This part holds the gearbox of a robot's vertical axis against the edge of a head plate, 20 mm from the gearbox's face. From the gearbox axis, with x toward the rack and z up, the edge is 30 mm thick and centred at x = −6.5 mm, with a notch 32 mm deep from z = −36 to 36 mm for the pinion. It has M6 threads at z = −48, 48 and 125 mm, and 5 mm dowels standing out 10 mm at z = 68 and 105 mm. The gearbox covers z = ±52 mm; it has a 68 mm pilot and four through-screws M6 at x = ±34, z = ±40 mm. Its pinion, 64 mm across, is already fitted when the gearbox goes on. A lubricator needs an M10 thread at x = −47 mm. Tooth forces reach 2,280 N vertically and 830 N along x. Yearly: 300.

The gap sets a 20 mm plate. I mill it from 6061-T6, boring the pilot seat, reaming the first dowel hole and milling the second dowel's slot in one set-up from the head plate's side, so the pinion's place follows from the dowels.

The 68 mm seat goes right through. The 64 mm pinion passes it, and the gearbox can come off without moving the plate.

Two of the three fixing screws lie under the gearbox, so all heads are sunk 7 mm. The plate tapers upward to a tongue that reaches the third screw and both dowels above the gearbox. The second dowel sits in a slot that points at the first: it stops the plate turning but doesn't fight the hole spacing.

The gearbox screws have threads through the full 20 mm. The plate extends to x = −57 mm to surround the lubricator's thread.

The model, in FreeCAD:

```python
"""Gear plate."""

import FreeCAD as App
import Part
from FreeCAD import Vector

UP, FRONT, FAR = Vector(0, 0, 1), Vector(1, 0, 0), Vector(0, 1, 0)  # FRONT: toward the rack; FAR: from the gearbox to the head plate
REAR = -FRONT
NEAR = -FAR
ZERO, BOTH = Vector(0, 0, 0), (-1, 1)
CLEAR = {3: 3.4, 4: 4.5, 5: 5.5, 6: 6.6, 8: 9, 10: 11, 12: 13.5, 16: 17.5, 20: 22}
SINK = {4: 8, 5: 10, 6: 11, 8: 15}
LEAD_IN = 0.5
DOWEL_SLOT, DOWEL_PLAY = 2, 0.04  # the second dowel of a pair has so much room along and across its slot
BEAM_H = 130
BEAM_AT = Vector(0, 0, 2820)
BEAM_TOP = BEAM_AT.z + BEAM_H
SEAT_STOCK = 2.5  # milled off the rail seats on the robot's main beam
SEAT_T = 10 - SEAT_STOCK
SEAT_TOP = BEAM_TOP + SEAT_T
GUIDE20_TOTAL = 30
GUIDE25_TOTAL = 40
MODULE = 2
PINION_TEETH = 30
PINION_R = MODULE * PINION_TEETH / 2
RACK_BACK = 18
RACK_SET = 0.5  # the rack shifts so far each way on its screws, to set the mesh
FELT_TEETH = 17
FELT_R = MODULE * FELT_TEETH / 2
FELT_OFF = PINION_R + FELT_R
AXLE_M = 10
ANGLE_BOX_H = 104
ANGLE_BOX_PILOT = 68
CARRIAGE_T = 20
KICK_Y = 4055
CARRIAGE_AT = Vector(0, KICK_Y, SEAT_TOP + GUIDE25_TOTAL)
CARRIAGE_TOP = CARRIAGE_AT.z + CARRIAGE_T
KICK_H = 60
KICK_NOSE = 485
KICK_AT = Vector(KICK_NOSE, KICK_Y, CARRIAGE_TOP + GUIDE20_TOTAL)
KICK_TOP = KICK_AT.z + KICK_H
HEAD_T = 30
HEAD_Y = (-50, 80)
ARM_BACK = KICK_NOSE + HEAD_T + GUIDE25_TOTAL
GEAR_PLATE_T = 20
LIFT_DRIVE = Vector(ARM_BACK - RACK_SET - RACK_BACK - PINION_R, KICK_Y + HEAD_Y[0] - GEAR_PLATE_T, KICK_TOP + 62)


def corners(middle, u, v):
    return [middle + u * i + v * j for i in BOTH for j in BOTH]


def bore(solid, points, way, d, depth, lead_in=0):
    """Round holes that run from the points along way."""
    tools = [Part.makeCylinder(d / 2, depth, p, way) for p in points]
    if lead_in:
        tools += [Part.makeCone(d / 2 + lead_in, d / 2, lead_in, p, way) for p in points]
    for tool in tools:
        solid = solid.cut(tool)
    return solid


def through(solid, points, way, m, grip, thick):
    """Clearance holes, counterbored where the heads lie below the face."""
    solid = bore(solid, points, way, CLEAR[m], thick)
    if thick > grip + 0.1:
        solid = bore(solid, [p + way * thick for p in points], -way, SINK[m], thick - grip)
    return solid


def dowel_depth(length):
    return length / 2 + 2


def located(solid, points, way, d, length, wall):
    """A reamed hole for the first dowel, and for the second a blind slot that points at it."""
    first, second = points
    solid = bore(solid, [first], way, d, wall)
    along = (second - first).normalize()
    r = (d + DOWEL_PLAY) / 2
    side = along.cross(way) * r
    a, b = second - along * (DOWEL_SLOT / 2), second + along * (DOWEL_SLOT / 2)
    slot = Part.Wire([
        Part.LineSegment(a + side, b + side).toShape(),
        Part.Arc(b + side, b + along * r, b - side).toShape(),
        Part.LineSegment(b - side, a - side).toShape(),
        Part.Arc(a - side, a - along * r, a + side).toShape(),
    ])
    return solid.cut(Part.Face(slot).extrude(way * dowel_depth(length)))


ANGLE_HOLES = corners(ZERO, FRONT * 34, UP * 40)
GEAR_PLATE_EDGE = Vector(KICK_NOSE + HEAD_T / 2, KICK_Y + HEAD_Y[0], LIFT_DRIVE.z)
GEAR_PLATE_SCREWS = [GEAR_PLATE_EDGE - LIFT_DRIVE + UP * z for z in (-48, 48, 125)]
GEAR_PLATE_DOWELS = [GEAR_PLATE_EDGE - LIFT_DRIVE + UP * z for z in (68, 105)]

half, rear, edge = ANGLE_BOX_H / 2 - 5, FELT_OFF + AXLE_M, GEAR_PLATE_EDGE.x - LIFT_DRIVE.x
outline = [(-rear, -57), (half, -57), (half, 52), (edge + 12, 137), (edge - 12, 137), (-rear, 52)]
profile = Part.makePolygon([Vector(x, 0, z) for x, z in outline + outline[:1]])
plate = Part.Face(profile).extrude(FAR * GEAR_PLATE_T)
plate = plate.makeFillet(6, [e for e in plate.Edges if e.BoundBox.YLength > GEAR_PLATE_T / 2])
plate = bore(plate, [ZERO], FAR, ANGLE_BOX_PILOT, GEAR_PLATE_T, LEAD_IN)
plate = bore(plate, [REAR * FELT_OFF], FAR, AXLE_M, GEAR_PLATE_T)
plate = through(plate, GEAR_PLATE_SCREWS, NEAR, 6, 13, GEAR_PLATE_T)
plate = bore(plate, ANGLE_HOLES, FAR, 6, GEAR_PLATE_T)
plate = located(plate, GEAR_PLATE_DOWELS, NEAR, 5, 20, GEAR_PLATE_T)

result = plate
Part.show(result)
```
